We hang a small steering servo from a truck's chassis by its upper cover. Millimetres from the mounting face, case centre, z up.

Chassis: opening 41x20.5, four 3 mm screws on 48x10. The housing below has a 38.4x18.2 rim, 1 high and open at the corners (29 long at the sides, 8.8 at the ends); 2 mm tapping screws rise at x ±17.5, y ±7.4 to z 5.3.

Inside:
- Output shaft at x 10, 6 mm across, in a 6x10x2.5 bearing from z 8.2; 170 N sideways.
- Its wheel: 16.6 across to z 5.6. A lug on top, 2 wide, reaches radius 8.3 and z 7.8. Stop it 95 degrees either side of +x, at 1.47 N m.
- Gear-pin bushes, 4x1.8, from z 8.1 at x -1 and x -10; 170 N.
- Gears: x -1, 14.84 across to z 7.9; x -10, 15.4 across to z 2.1, then 9.5 to z 5.4, then 4.7 to z 7.95.

A 10.4x16.4 label goes on top. Yearly need: 100,000.

The cover carries the mounting, bearing and stop loads, so it is PA6-GF30, injection moulded with 1.2 mm walls.

Tabs 2.3 mm thick, each with a rib running into the end wall, take the screws in 4.5 mm holes. Their slots are 2.4 mm wide, too narrow for a 3 mm screw to slide out.

The roof steps up where gears need it, with a drum over the output wheel. The bearing's seat has six ribs, 0.09 mm tight across the crests, which crush to fit. At 170 N it sees 170 / (10 x 2.5) = 7 MPa.

Two buttresses on the side walls meet the lug face to face. About 5 mm² takes 1.47 N m / 6.8 mm = 216 N, or 43 MPa. They are cored so that they don't become thick lumps.

Bosses with 1.2 mm walls hold the bushes. The case screws cut their threads in 1.6 mm pilot holes, and the label lies in a 0.2 mm recess.

CAD program (CadQuery, mm):

```python
"""Top cover."""

import math
import cadquery as cq

LENGTH, WIDTH, CORNER_R = 40.2, 20, 1.3  # at the upper seam, the largest section: it passes a standard servo bay, 41 x 20.5
WALL = 1.2
DRAFT, LONG_DRAFT = 1, 0.5  # top cover; middle case and inner faces
EDGE_R = 0.3
LIP_H = 1
SKIRT = 0.85
REBATE_H = LIP_H + 0.1  # a seam closes before its lip bottoms
INSIDE_R, LEAD_IN = 0.4, 0.3
SCREW_X, SCREW_Y = 17.5, 7.4
SCREW_D = 2
SCREW_PILOT = 1.6
PILOT_Z = 6.3
SCREW_BOSS_R = 2
OUTPUT_X = 10
CENTRE_X, OUTER_X = OUTPUT_X - 11, OUTPUT_X - 20  # gear pins; the motor stands under the outer one
TRAVEL, OVERTRAVEL = 90, 5  # to each side: the controller's limit, and from there to the stop; the potentiometer ends at 110
STOP_ANGLE = TRAVEL + OVERTRAVEL
TAB_SPAN, TAB_T, TAB_R = 55, 2.3, 2
MOUNT_X, MOUNT_Y, MOUNT_D, MOUNT_SLOT = 48, 9.5, 4.5, 2.4  # the holes take the screws of a standard servo bay, 48 x 10
RIB_T, RIB_Z, RIB_X, RIB_R = 1.1, 4.1, 26.6, 0.4
SHOULDER_Z, SHOULDER_R, ROOF_Z, ROOF_R = 8.3, 0.5, 10.4, 0.4
DRUM_R = 9.8
DRUM_ROOM_R = DRUM_R - WALL
PAD_X0, PAD_X1, PAD_W, PAD_R, PAD_Z = -14.6, -1.7, 17.8, 0.8, 10.8
NUB_R = 2.7
ARC_R, ARC_Z = 6.9, 9.5
LABEL_L = 10.4
LABEL_W = 16.4
LABEL_R = 1
LABEL_SINK = 0.2
LABEL_X = (PAD_X0 + PAD_X1) / 2
STEPS = [(6.4, 11.6), (5.3, 11.9)]  # radius, height of the boss round the shaft
SHAFT_HOLE = 6.3
STOP_L, STOP_R, STOP_Z, STOP_FACE_T, STOP_CORE = 4.4, 5.4, 6, 1.6, 1.6
GEAR_ROOM = 0.35  # between a wheel's tips and the case
THIRD_WHEEL = (0.4, 36, -0.45, 0.035)
TOPPING = 0.15  # modules off the diameter of pinions under 12 teeth, to leave a land at the tip
BUSH_D = 4
BUSH_L = 1.8
BUSH_LEAD_IN = 0.15
BUSH_BOSS_D = BUSH_D + 2 * WALL
HIGH_BUSH_Z = 8.1
TIP_Z = 15.9
UPPER_BEARING, UPPER_BEARING_Z = (6, 10, 2.5), 8.2  # MR106: bore, outside, width
UPPER_SEAT_D, CRUSH_D, CRUSH_RIBS, CRUSH_RIB_R = UPPER_BEARING[1] - 0.03, UPPER_BEARING[1] - 0.09, 6, 2  # ribs keep the nylon seat tight
RING_RELIEF = 0.2  # a seat's floor touches the outer ring only
LUG_W = 2
CORNERS = [(sx, sy) for sx in (-1, 1) for sy in (-1, 1)]


def rounded_rect(length, width, r):
    return cq.Sketch().rect(length, width).vertices().fillet(r).reset()


def inside_plan(length, width, r):
    """A rectangle without the case's corners, each rounded at radius r about its screw."""
    reach = 6
    return (
        cq.Sketch()
        .rect(length, width)
        .push([(sx * (SCREW_X - r + reach), sy * (SCREW_Y - r + reach)) for sx, sy in CORNERS])
        .rect(2 * reach, 2 * reach, mode="s")
        .reset()
        .vertices(cq.selectors.BoxSelector((-SCREW_X, -SCREW_Y, -1), (SCREW_X, SCREW_Y, 1)))
        .fillet(r)
        .reset()
    )


def tip_d(gear):
    module, count, shift, _ = gear
    return module * (count + 2 + 2 * shift - (TOPPING if count < 12 else 0))


def top_cover_skin():
    # Gear housing
    skin = (
        cq.Workplane()
        .placeSketch(rounded_rect(LENGTH, WIDTH, CORNER_R))
        .extrude(SHOULDER_Z, taper=DRAFT)
        .faces(">Z").edges().fillet(SHOULDER_R)
    )
    # Mounting tabs, each with a rib and two open slots
    tabs = (
        cq.Workplane()
        .placeSketch(rounded_rect(TAB_SPAN, WIDTH, TAB_R))
        .extrude(TAB_T, taper=DRAFT)
        .faces(">Z").edges().fillet(EDGE_R)
    )
    ribs = (
        cq.Workplane("XZ")
        .polyline([(-RIB_X, 0), (RIB_X, 0), (RIB_X, TAB_T), (LENGTH / 2 - 0.2, RIB_Z), (0.2 - LENGTH / 2, RIB_Z), (-RIB_X, TAB_T)])
        .close()
        .extrude(RIB_T / 2, both=True)
        .edges("#Y").filter(lambda e: e.Center().z > TAB_T + 0.1)
        .fillet(RIB_R)
    )
    holes = cq.Workplane().rarray(MOUNT_X, MOUNT_Y, 2, 2).circle(MOUNT_D / 2).extrude(TAB_T)
    slots = cq.Workplane().rarray(TAB_SPAN, MOUNT_Y, 2, 2).rect(TAB_SPAN - MOUNT_X, MOUNT_SLOT).extrude(TAB_T)
    skin = skin.union(tabs).union(ribs).cut(holes).cut(slots)
    # Raised roof and the drum over the output gear
    foot = SHOULDER_Z - SHOULDER_R
    roof_plan = (
        cq.Sketch()
        .push([((PAD_X1 - 2 + OUTPUT_X) / 2, 0)])
        .rect(OUTPUT_X - PAD_X1 + 2, PAD_W)
        .push([(OUTPUT_X, 0)])
        .circle(DRUM_R)
        .clean()
    )
    roof = (
        cq.Workplane(origin=(0, 0, foot))
        .placeSketch(roof_plan)
        .extrude(ROOF_Z - foot)
        .faces(">Z").edges().fillet(ROOF_R)
    )
    # Label pad with its nub over the centre pin
    pad_plan = (
        rounded_rect(PAD_X1 - PAD_X0, PAD_W, PAD_R)
        .push([(PAD_X1 - LABEL_X, 0)])
        .circle(NUB_R)
        .clean()
    )
    pad = (
        cq.Workplane(origin=(LABEL_X, 0, foot))
        .placeSketch(pad_plan)
        .extrude(PAD_Z - foot)
        .faces(">Z").edges().fillet(EDGE_R / 2)
    )
    skin = skin.union(roof).union(pad)
    # Round step over the outer pin, and the stepped boss round the shaft
    for x, r, z in [(OUTER_X, ARC_R, ARC_Z), *((OUTPUT_X, r, z) for r, z in STEPS)]:
        step = (
            cq.Workplane(origin=(x, 0, foot))
            .circle(r)
            .extrude(z - foot)
            .faces(">Z").edges().fillet(EDGE_R - 0.05)
        )
        skin = skin.union(step)
    label = (
        cq.Workplane(origin=(LABEL_X, 0, PAD_Z - LABEL_SINK))
        .placeSketch(rounded_rect(LABEL_L + 0.2, LABEL_W + 0.2, LABEL_R))
        .extrude(LABEL_SINK)
    )
    return skin.cut(label)


_, outside, width = UPPER_BEARING
ceiling = ROOF_Z - WALL
cover = top_cover_skin()

# Rebate for the middle case's rim, and the gear room
rebate = (
    cq.Workplane()
    .placeSketch(inside_plan(LENGTH - 2 * SKIRT, WIDTH - 2 * SKIRT, SCREW_BOSS_R))
    .extrude(REBATE_H)
)
room_plan = (
    inside_plan(LENGTH - 2 * WALL, WIDTH - 2 * WALL, SCREW_BOSS_R)
    .vertices(-cq.selectors.BoxSelector((-SCREW_X - 1, -SCREW_Y - 1, -1), (SCREW_X + 1, SCREW_Y + 1, 1)))
    .fillet(2 * INSIDE_R)
    .reset()
)
room = (
    cq.Workplane(origin=(0, 0, REBATE_H))
    .placeSketch(room_plan)
    .extrude(SHOULDER_Z - WALL - REBATE_H, taper=LONG_DRAFT)
    .faces(">Z").edges().fillet(INSIDE_R)
)
roof_room = (
    cq.Workplane(origin=((PAD_X0 + WALL + OUTPUT_X) / 2, 0, SHOULDER_Z - WALL))
    .placeSketch(rounded_rect(OUTPUT_X - PAD_X0 - WALL, PAD_W - 2 * WALL, 0.5))
    .extrude(ROOF_Z - SHOULDER_Z)
)
drum_room = cq.Solid.makeCone(
    DRUM_ROOM_R + ceiling * math.tan(math.radians(LONG_DRAFT)), DRUM_ROOM_R, ceiling, cq.Vector(OUTPUT_X, 0, 0)
)
arc_room = cq.Workplane(origin=(OUTER_X, 0, SHOULDER_Z - WALL)).circle(ARC_R - WALL).extrude(ARC_Z - SHOULDER_Z)
cover = cover.cut(rebate).cut(room).cut(roof_room).cut(drum_room).cut(arc_room)

# Bosses for the pin bushes
for x in (CENTRE_X, OUTER_X):
    bush = cq.Workplane(origin=(x, 0, HIGH_BUSH_Z))
    cover = (
        cover.union(bush.circle(BUSH_BOSS_D / 2).extrude(ceiling - HIGH_BUSH_Z))
        .cut(bush.circle(BUSH_D / 2).extrude(BUSH_L))
        .cut(cq.Solid.makeCone(BUSH_D / 2 + BUSH_LEAD_IN, BUSH_D / 2, BUSH_LEAD_IN, cq.Vector(x, 0, HIGH_BUSH_Z)))
    )

# The two stops that the output's lug meets face to face: cored buttresses on the side walls
turn = cq.Location((OUTPUT_X, 0, 0), (0, 0, 1), STOP_ANGLE)
stop_plan = (
    cq.Sketch()
    .push([turn * cq.Location((STOP_R + WIDTH / 4, LUG_W / 2 + STOP_L / 2, 0))])
    .rect(WIDTH / 2, STOP_L)
    .reset()
    .rect(LENGTH, WIDTH - 2 * WALL, mode="i")
    .push([(CENTRE_X, 0)])
    .circle(tip_d(THIRD_WHEEL) / 2 + GEAR_ROOM, mode="s")
    .reset()
)
core_at = turn * cq.Location((STOP_R + WALL + STOP_CORE / 2, LUG_W / 2 + STOP_FACE_T + STOP_CORE / 2, STOP_Z))
core = cq.Workplane(cq.Plane(core_at)).circle(STOP_CORE / 2).extrude(ceiling - STOP_Z, taper=LONG_DRAFT)
stop = (
    cq.Workplane(origin=(0, 0, STOP_Z))
    .placeSketch(stop_plan)
    .extrude(ceiling - STOP_Z, taper=-LONG_DRAFT)
    .cut(core)
)
cover = cover.union(stop).union(stop.mirror("XZ"))

# Seat of the upper bearing
seat = cq.Workplane(origin=(OUTPUT_X, 0, UPPER_BEARING_Z))
crush_ribs = (
    seat.polarArray(CRUSH_D / 2 + CRUSH_RIB_R, 180 / CRUSH_RIBS, 360, CRUSH_RIBS)
    .circle(CRUSH_RIB_R)
    .extrude(width)
)
cover = (
    cover.union(seat.circle(outside / 2 + WALL).extrude(ceiling - UPPER_BEARING_Z))
    .cut(seat.circle(UPPER_SEAT_D / 2).extrude(width).cut(crush_ribs))
    .cut(cq.Solid.makeCone(outside / 2 + LEAD_IN, outside / 2 - LEAD_IN, 2 * LEAD_IN, cq.Vector(OUTPUT_X, 0, UPPER_BEARING_Z)))
    .cut(seat.circle(outside / 2 - 0.7).extrude(width + RING_RELIEF))
    .cut(seat.circle(SHAFT_HOLE / 2).extrude(TIP_Z))
)

# Pilot holes of the case screws
cover = cover.cut(cq.Workplane().rarray(2 * SCREW_X, 2 * SCREW_Y, 2, 2).circle(SCREW_PILOT / 2).extrude(PILOT_Z))
for sx, sy in CORNERS:
    cover = cover.cut(cq.Solid.makeCone(SCREW_D / 2, SCREW_PILOT / 2, LEAD_IN, cq.Vector(sx * SCREW_X, sy * SCREW_Y, 0)))

result = cover
```
